A stay holds a display satellite's wing open and comes apart in the middle, so that the wing can fold. Design the half on the wing's side; 48 are needed a year. Datum: the joint's centre. "Inward" is toward this half's own pin, 204.7 mm away.

- At the pin an eye with an M5 thread, 8 mm deep, has its face 18 mm from the pin. A thin nut, 2.5 mm, locks the rod there.
- The other half is a 5 mm rod ending in a hook. From 0.1 to 4.8 mm inward, its material reaches 0.7 mm past the common axis. From 0.1 mm inward to 5 mm outward, it stays 0.9 mm short of the axis. Its edges have 45° chamfers: 0.7 mm on shoulder and tip, 0.4 mm on the hook.
- The joint must take pull and push of 12 N, and close by hand from 1 mm aside.
- A sleeve with a 5.1 mm bore slides over the closed joint.
- Unhooked, this half bears 10 N at its free end.

The sleeve's bore asks for a smooth, true 5 mm rod, and bright drawn C45 comes that way. Only the end faces, thread and lap are cut. Blackening then protects it without filling the bore's 0.1 mm of play.

The unhooked push decides the material. At the eye's face it gives 10 × 191.5 = 1,915 N mm. The core of an M5 thread has 6.4 mm³, so the stress is 300 MPa, where drawn C45 yields at roughly 560 MPa.

The rod is 197.5 mm long: 6 mm in the eye at one end, and 4.8 mm past the joint's centre at the other. Its thread runs for 10 mm, enough for eye and nut. The milled lap mirrors the other half's. A recess leaves 1.6 mm of thickness, and a hook 3.2 mm thick follows at the tip. About 0.2 mm of play lets the halves drop together, and they then take both pull and push. Sloped chamfers of 0.7 mm on shoulder and tip, and 0.4 mm on the hook, draw them into line.

CAD program (build123d, mm):

```python
"""Outer rod: z = 0 is its threaded end, 12 mm from the pin; the joint's centre is at z = 192.7, and the lap is open toward +X."""

from build123d import *

DECK_FRONT = 45
BAY_L = 197
MID_RING = DECK_FRONT + BAY_L
LUG_W = 10
LUG_STAND_OFF = 5.5
EYE_D = 8
EYE_L = 18
EYE_T = 4.6
ROD_D, ROD_ENGAGED, ROD_CHAMFER = 5, 6, 0.5
ROOT_PIN = Vector(MID_RING - LUG_STAND_OFF, (LUG_W + EYE_T) / 2, EYE_D / 2)
WING_PIN = Vector(6.5, 68, 375)
STAY = WING_PIN - ROOT_PIN
INNER_L = 236  # from the root pin to the middle of the lap
OUTER_L = STAY.length - INNER_L
LAP_L, HOOK, LAP_PLAY = 10, 1.6, 0.2  # hooked half lap under the sleeve
LAP_LEAD, HOOK_LEAD = 0.7, 0.4  # chamfers that draw the hooks together from 1 mm aside
O_RING_BORE = 3.5
GROOVE_W = 1.3


def turned(*profile):
    """A piece turned about z from its (radius, z) corners."""
    with BuildPart() as piece:
        with BuildSketch(Plane.XZ):
            Polygon(*profile, align=None)
        revolve(axis=Axis.Z)
    return piece.part


ROD_START = EYE_L - ROD_ENGAGED


def rod_flats(reach):
    """(from, to, height over the axis) of the lap's recess and hook; the last ends at the rod's tip."""
    middle = reach - ROD_START
    return [(middle - LAP_L / 2, middle + LAP_PLAY / 2, -(HOOK + LAP_PLAY) / 2),
            (middle + LAP_PLAY / 2, middle + LAP_L / 2 - LAP_PLAY, (HOOK - LAP_PLAY) / 2)]


def lap_leads(flats):
    """(z, height, size, way to the open side) of the chamfers on the lap's shoulder, hook and tip."""
    (shoulder, hook, _), (_, tip, top) = flats[-2:]
    return [(shoulder, ROD_D / 2, LAP_LEAD, 1), (hook, top, HOOK_LEAD, -1), (tip, top, LAP_LEAD, 1)]


OUTER_FLATS = rod_flats(OUTER_L)
flats = OUTER_FLATS
groove = None

length, radius = flats[-1][1], ROD_D / 2
with BuildPart() as piece:
    add(turned((0, 0), (radius - ROD_CHAMFER, 0), (radius, ROD_CHAMFER),
               (radius, length - ROD_CHAMFER), (radius - ROD_CHAMFER, length), (0, length)))
    for start, end, height in flats:
        with Locations((height, 0, start)):
            Box(ROD_D, 2 * ROD_D, end - start, align=(Align.MIN, Align.CENTER, Align.MIN), mode=Mode.SUBTRACT)
    with BuildSketch(Plane.XZ):
        for z, height, size, side in lap_leads(flats):
            Polygon((height - size, z), (height + size, z - 2 * side * size), (height + size, z), align=None)
    extrude(amount=ROD_D, both=True, mode=Mode.SUBTRACT)
    if groove:
        with BuildSketch(Plane.XY.offset(groove)):
            Circle(ROD_D)
            Circle(O_RING_BORE / 2, mode=Mode.SUBTRACT)
        extrude(amount=GROOVE_W / 2, both=True, mode=Mode.SUBTRACT)

result = piece.part
```
